- Joins two links to the end of a swinging lever under a tape deck. The links draw two tape guides into their seats.
- Lever: 1.2 mm steel, with a slot 4.15 mm wide and 5.15 mm long. The joint must float along the slot, so that both links share the pull.
- Links: two, each 1.2 mm steel with a 4.15 mm hole, stacked directly below the lever. Both must turn freely.
- The deck's underside is 1.4 mm above the lever. A circuit board lies 15 mm below the links.
- A spring limits the force on the joint to under 10 N.
- The lever sweeps some 35° at each loading and unloading. Light grease, indoor air.
- One per machine, 100,000 a year.

A fixed pin can't float, so this is a loose headed stud, dropped through the lever and both links and held by a clip below. It is cold-headed from stainless steel, and the clip's groove is rolled, so nothing is cut.

The shank is 4 mm across, 0.15 mm less than the holes. Even 10 N on its 12.6 mm² gives less than 1 MPa of shear; the diameter is there for wear and for a standard clip.

The head is 6.6 mm across. With the stud at either end of the slot, it still covers the far end. At 0.9 mm thick it leaves 0.5 mm under the deck.

Three sheets make 3.6 mm. The groove begins 3.9 mm from the head, so 0.3 mm of play keeps the joint free. The groove is 3.2 mm across and 0.65 mm wide, for a 0.6 mm clip. The tip is rounded for easy entry.

The part in FreeCAD (millimetres):

```python
"""Link stud. It carries both links and floats sideways in the lever's slot, so that each tape guide is drawn into its seat with the same force.
It is drawn upside down: in the machine the head is on top. z = 0 is the lever's underside, where the links begin."""

import math

import FreeCAD as App
import Part
from FreeCAD import Vector

sheet = 1.2
pivot_seat = 2.7

bottom = -sheet - 0.9
top = pivot_seat + 2
c45 = math.cos(math.radians(45))

head_round = Part.Arc(
    Vector(3.3 - 0.3, 0, bottom),
    Vector(3.3 - 0.3 + 0.3 * c45, 0, bottom + 0.3 - 0.3 * c45),
    Vector(3.3, 0, bottom + 0.3),
).toShape()

shank = Part.makePolygon([
    Vector(3.3, 0, bottom + 0.3),
    Vector(3.3, 0, -sheet),
    Vector(2, 0, -sheet),
    Vector(2, 0, pivot_seat),
    Vector(1.6, 0, pivot_seat),
    Vector(1.6, 0, pivot_seat + 0.65),
    Vector(2, 0, pivot_seat + 0.65),
    Vector(2, 0, top - 0.4),
])

end_round = Part.Arc(
    Vector(2, 0, top - 0.4),
    Vector(2 - 0.4 + 0.4 * c45, 0, top - 0.4 + 0.4 * c45),
    Vector(2 - 0.4, 0, top),
).toShape()

core = Part.makePolygon([
    Vector(2 - 0.4, 0, top),
    Vector(0, 0, top),
    Vector(0, 0, bottom),
    Vector(3.3 - 0.3, 0, bottom),
])

profile = Part.Wire([head_round] + shank.Edges + [end_round] + core.Edges)
stud = Part.Face(profile).revolve(Vector(0, 0, 0), Vector(0, 0, 1), 360)

result = stud
Part.show(result)
```
